This gear turns a robot's tool head through half a turn about its hinge shaft, slowly and not often.

- Mating pinion: 17 teeth, module 2.5, 20 degree pressure angle, hardened, 63.75 mm from the shaft's axis. It turns twice as fast as the head.
- Shaft: 25 mm. An 8 mm hardened cross pin, 40 mm long, carries the torque.
- A fixed bracket ends 0.5 mm from the gear's inner end. Measured from that end, the pin lies 8.5 mm out, and the pinion's teeth run from 19.5 to 43.5 mm.
- Torque on the shaft: 300 N m in use, 340 at peak.
- Greased, in a closed case.
- Two a year.

The ratio and the pinion give 34 teeth of module 2.5, on a pitch circle of 85 mm. At 340 N m the teeth carry 340 / 0.0425 = 8 kN.

Over a 24 mm face the contact stress is about 474 × √(8000 / (24 × 42.5) × 1.5) = 1630 MPa before shocks. Untreated steel would pit, so I take 16MnCr5, hob the teeth and case-harden them. The 25 mm bore is ground afterwards, because hardening distorts it.

A 40 mm hub fills the 19.5 mm between bracket and teeth and leaves the pin room clear of them. The pin's length matches the hub's diameter. Each of its ends presses on a 7.5 mm wall with 340 / 0.025 = 13.6 kN at the shaft's surface, or about 230 MPa, which this steel bears.

The model, in FreeCAD:

```python
"""Fold gear. z runs along the shaft from the robot's middle plane; the gear's inner end lies at z = 72.5."""

import math
import FreeCAD as App
import Part
from FreeCAD import Vector

BACKLASH = 0.15
HINGE_D = 25
CHEEK_X = 56
CHEEK_T = 16
HINGE_GAP = 0.5
FOLD_MODULE = 2.5
FOLD_GEAR_N = 34
FOLD_GEAR_X = 92
FOLD_GEAR_T = 24
FOLD_HUB_D = 40
FOLD_PIN_X = 81


def polar(r, angle):
    return Vector(r * math.cos(math.radians(angle)), r * math.sin(math.radians(angle)), 0)


def spline(points):
    curve = Part.BSplineCurve()
    curve.interpolate(points)
    return curve.toShape()


def teeth(module, n):
    """The outline of an involute spur gear, 20 degrees, with a tooth on +x."""
    pitch = module * n / 2
    base, tip, root = pitch * math.cos(math.radians(20)), pitch + module, pitch - 1.25 * module
    involute = lambda r: math.tan(math.acos(base / r)) - math.acos(base / r)
    half = lambda r: math.degrees(math.pi / 2 / n - BACKLASH / 2 / pitch + involute(pitch) - involute(max(r, base)))
    low = max(base, root)
    radii = [low + (tip - low) * (k / 4) ** 1.4 for k in range(5)]
    edges = []
    for k in range(n):
        a, b = 360 * k / n, 360 * (k + 1) / n
        rise = [polar(r, a - half(r)) for r in radii]
        fall = [polar(r, a + half(r)) for r in radii[::-1]]
        floor = [polar(root, a + half(low)), polar(root, (a + b) / 2), polar(root, b - half(low))]
        edges += [spline(rise), Part.Arc(rise[-1], polar(tip, a), fall[0]).toShape(), spline(fall)]
        if low > root:
            edges.append(Part.LineSegment(fall[-1], floor[0]).toShape())
        edges.append(Part.Arc(*floor).toShape())
        if low > root:
            edges.append(Part.LineSegment(floor[2], polar(low, b - half(low))).toShape())
    return Part.Face(Part.Wire(edges))


def toothed(module, n, z0, z1):
    return teeth(module, n).translated(Vector(0, 0, z0)).extrude(Vector(0, 0, z1 - z0))


def seat(z, d, depth, lead):
    """A bore that something slides or is pressed into, with its lead-in."""
    bore = Part.makeCylinder(d / 2, depth, Vector(0, 0, z))
    return bore.fuse(Part.makeCone(d / 2 + lead, d / 2 - lead, 2 * lead, Vector(0, 0, z)))


FOLD_HUB_X = CHEEK_X + CHEEK_T + HINGE_GAP
grinding_stock = 0

gear = toothed(FOLD_MODULE, FOLD_GEAR_N, FOLD_GEAR_X, FOLD_GEAR_X + FOLD_GEAR_T)
hub = Part.makeCylinder(FOLD_HUB_D / 2, FOLD_GEAR_X - FOLD_HUB_X, Vector(0, 0, FOLD_HUB_X))
gear = gear.fuse(hub).removeSplitter()
gear = gear.cut(seat(FOLD_HUB_X, HINGE_D - grinding_stock, FOLD_GEAR_X, 1 + grinding_stock / 2))
gear = gear.cut(Part.makeCylinder(8 / 2, 2 * FOLD_HUB_D, Vector(-FOLD_HUB_D, 0, FOLD_PIN_X), Vector(1, 0, 0)))

result = gear
Part.show(result)
```
